A removable panel closes an opening in the left wall of a lathe's cutting room; it is screwed on along its top only, so a ledge on the wall must hold its foot and catch the drops of cutting oil that creep down behind it. The panel is a pan 1,028 long that stands 12 mm off the wall and weighs about 10 kg; measured from its lower edge, the opening begins 25 above and another hatch ends 18 below, and the panel can be lifted by 15 before it is taken away. We need 300 ledges a year.

A small angle with closed ends holds the foot and catches the oil, which needs a drain hole in the wall. Its floor reaches 15 mm out from the wall, and its front edge is turned up by 10. The panel's face then has 1 mm of play behind the upstand, which overlaps it by 6. So the foot can't swing out, yet a lift of 6 of the 15 mm frees it.

With the screws in, the panel hangs 2 mm above the floor and doesn't stand in the oil. While it is being fitted it may rest there: 98 N × 12 mm / (1,032 × 2² / 6) = 1.7 N/mm², so 2 mm sheet is ample.

The length of 1,032 between the end plates leaves 2 mm at each end of the panel. With open ends the gutter would miss its need: on a level floor even drops add up, run out at the ends and fall outside the machine, where someone may slip on them. So a plate of 15 × 10 × 2 is welded over each end from outside, and the panel keeps its 2 mm.

Without an outlet the closed gutter would fill and spill over its front edge. The wall's designer is therefore asked for a hole of 6 at the gutter's mid-length, with its lowest point level with the floor, to lead the oil back into the cutting room. The panel's lower rim touches the wall across this hole, but leaves the lowest 2 mm free, which is enough for drops.

It is laser cut from DC01, bent once, closed with its end plates, welded to the wall and painted. The seam with the wall runs along the underside and up the outside of both plates without a gap, so that no oil gets past it and no bead stands before the hole. The gutter's underside lies 4 below the panel's edge, well above the hatch.

CAD program (OpenSCAD, mm):

```openscad
// Panel gutter. x = 0 is the wall's outer face, and -x points away from it.
// The panel's lower edge lies at z = 950, and its ends at y = 22 and 1050.
// The wall's drain hole of 6 has its centre at y = 536 and z = 951.

$fn = 96;

SHEET = 2;

y0 = 20;
y1 = 1052;
left = -15;
bottom = 946;
top = 956;

// Inside radius of the bend: SHEET
inside = SHEET;
outside = inside + SHEET;

function arc(centre, r, from, to, steps = $fn / 4) =
    [for (k = [0 : steps])
        let (a = from + (to - from) * k / steps)
        centre + r * [cos(a), sin(a)]];

// Section of the bent sheet, x across and z up
module section() {
    centre = [left + outside, bottom + outside];
    polygon(concat(
        [[0, bottom]],
        arc(centre, outside, 270, 180),
        [[left, top], [left + SHEET, top]],
        arc(centre, inside, 180, 270),
        [[0, bottom + SHEET]]
    ));
}

// End plates, welded on from outside
for (y = [y0 - SHEET, y1])
    translate([left, y, bottom])
        cube([-left, SHEET, top - bottom]);

translate([0, y1, 0])
    rotate([90, 0, 0])
        linear_extrude(height = y1 - y0)
            section();
```
